A motor pod hangs under a boat's hull, and the joint between them must keep lake water out for years. The pod's foot has three flat pads in a row: one 19 mm across round an M12 cable gland, then two 6.8 mm across round M3 screws, 19 and 39 mm aft of the gland's axis. They draw up against a flat seat in the hull, whose holes are 12.8 and 3.6 mm. The seat is 2.5 mm thick and slopes down aft by 10 degrees; the holes run upright through it, and meet the axes of gland and screws halfway. The water is about 0.1 m deep, and 8,000 seals are wanted a year.

Both faces are flat and the pressure is tiny, so a sheet gasket is enough. I cut it from 1.5 mm EPDM, which stands up to water and ageing, with a steel-rule die.

Drawn up, it is 1.25 mm thick, a squeeze of 17%. One piece covers all three pads, so there are no loose rings to misplace under the hull. The outline is a tapered tongue, from 23 mm wide ahead of the gland to 10 mm at the aft end, with rounded corners. It covers every pad to its edge.

The holes are 12 mm for the gland and 3.1 mm for the screws, close enough for gland and screws to centre the gasket as they go in. Between pad edge and hull hole, 3.1 mm of rubber is clamped at the sides of the gland and 1.6 mm at the sides of each screw. The upright holes come out of the sloping seat slightly longer and 0.2 mm further aft, so behind them it is 2.8 and 1.35 mm, still enough against 1 kPa of water.

CAD program (OpenSCAD, mm):

```openscad
// Pod gasket. x runs aft from the pod's rear face, which lies 48 aft of the gland's axis.

$fn = 96;

GASKET_T = 1.5;
GLAND_X = -48;
FOOT_SCREWS_X = [-29, -9];
eps = 0.01;

// The arc that rounds corner b, on the way from a to c, counter-clockwise.
function arc(a, b, c, r, steps = $fn / 4) =
    let (
        from = atan2(b.y - a.y, b.x - a.x),
        to = atan2(c.y - b.y, c.x - b.x),
        turn = (to - from + 360) % 360,
        centre = [b.x, b.y]
            - r * tan(turn / 2) * [cos(from), sin(from)]
            + r * [-sin(from), cos(from)]
    )
    [for (k = [0 : steps])
        let (t = from - 90 + turn * k / steps)
        centre + r * [cos(t), sin(t)]];

// A flat outline from its corners [x, y, radius], counter-clockwise.
module rounded(corners) {
    n = len(corners);
    polygon([
        for (i = [0 : n - 1])
            each arc(corners[(i + n - 1) % n], corners[i], corners[(i + 1) % n], corners[i][2])
    ]);
}

// A piece from its corners [x, y, radius] and its holes [x, y, diameter].
module pierced(corners, holes, thickness) {
    difference() {
        linear_extrude(thickness) rounded(corners);
        for (h = holes)
            translate([h.x, h.y, -eps])
                cylinder(d = h[2], h = thickness + 2 * eps);
    }
}

pierced(
    [[GLAND_X - 10, -11.5, 9], [-4, -5, 4], [-4, 5, 4], [GLAND_X - 10, 11.5, 9]],
    [[GLAND_X, 0, 12], for (x = FOOT_SCREWS_X) [x, 0, 3.1]],
    GASKET_T
);
```
